- Two of these, one above the other, keep a balance's moving block upright. Each swings by a fraction of a degree on thin flexures.
- Datum: middle of the width, front hinge line (y = 0, rearward positive).
- Front flexures: M3 screws at x = ±22, y = 6. Rear flexures: M3 screws at x = ±40, y = 86, with their hinge line at y = 92.
- The flexures lie on one flat face, 8 mm wide, under 9 mm washers. Each bends over 2 mm, centred on its hinge line, and must be free there.
- Force along the guide: 12 N in normal use, 50 N in overload, push or pull.
- Screw heads and mounting bosses pass through its plane within x = ±32, from y = 22 to the rear.
- Part of its mass is weighed, and a magnet is near.
- 6,000 a year.

The middle must stay open for the bosses, so the guide is a U: a front bar and two limbs, each 12 mm wide, 92 mm overall. The inside is 68 mm wide, 2 mm clear of the bosses' zone at each side. Each limb ends at its own rear flexure.

The plate runs from y = 2 to y = 90. That stops 1 mm short of each bending zone, so the strips are supported close to their hinges but never touched where they flex.

The front flexures sit 18 mm inside the limbs' middle lines, which bends the limbs in their plane. In overload each side carries 25 N: 25 x 18 = 450 N·mm over 4 x 12² / 6 = 96 mm³, or 5 MPa. Stiffness is what counts here, and the flat U has plenty in that direction.

I use 4 mm 5052 aluminium, light and non-magnetic, laser cut with large corner radii. The four M3 holes are drilled and tapped afterwards, with thread through the full 4 mm.

The part in FreeCAD (millimetres):

```python
"""Guide. Here the front hinge line is at y = -50, so y is 50 less than in the brief."""

import FreeCAD as App
import Part
from FreeCAD import Vector

HINGE_REACH = 6
GUIDE_FRONT = -50
GUIDE_BACK = 42
PLATE_T = 4
INNER_X = 22
ANCHOR_X = 40
CELL_HALF = 46


def both(x, *rest):
    return [(-x, *rest), (x, *rest)]


def upright_edges(shape, y):
    """The vertical edges of a plate that stand at y."""
    return [
        e for e in shape.Edges
        if abs(e.CenterOfMass.y - y) < 1e-4 and abs(e.CenterOfMass.z - PLATE_T / 2) < 1e-4
    ]


GUIDE_HOLES = both(INNER_X, GUIDE_FRONT + HINGE_REACH) + both(ANCHOR_X, GUIDE_BACK - HINGE_REACH)

front, back = GUIDE_FRONT + 2, GUIDE_BACK - 2

opening = Part.makeBox(
    2 * CELL_HALF - 24, back - front - 12, PLATE_T, Vector(-CELL_HALF + 12, front + 12, 0)
)
opening = opening.makeFillet(10, upright_edges(opening, front + 12))

plate = Part.makeBox(2 * CELL_HALF, back - front, PLATE_T, Vector(-CELL_HALF, front, 0))
plate = plate.makeFillet(18, upright_edges(plate, front))
plate = plate.cut(opening)
plate = plate.makeFillet(2, upright_edges(plate, back))

holes = [Part.makeCylinder(1.5, PLATE_T + 2, Vector(x, y, -1)) for x, y in GUIDE_HOLES]
result = plate.cut(holes)

Part.show(result)
```
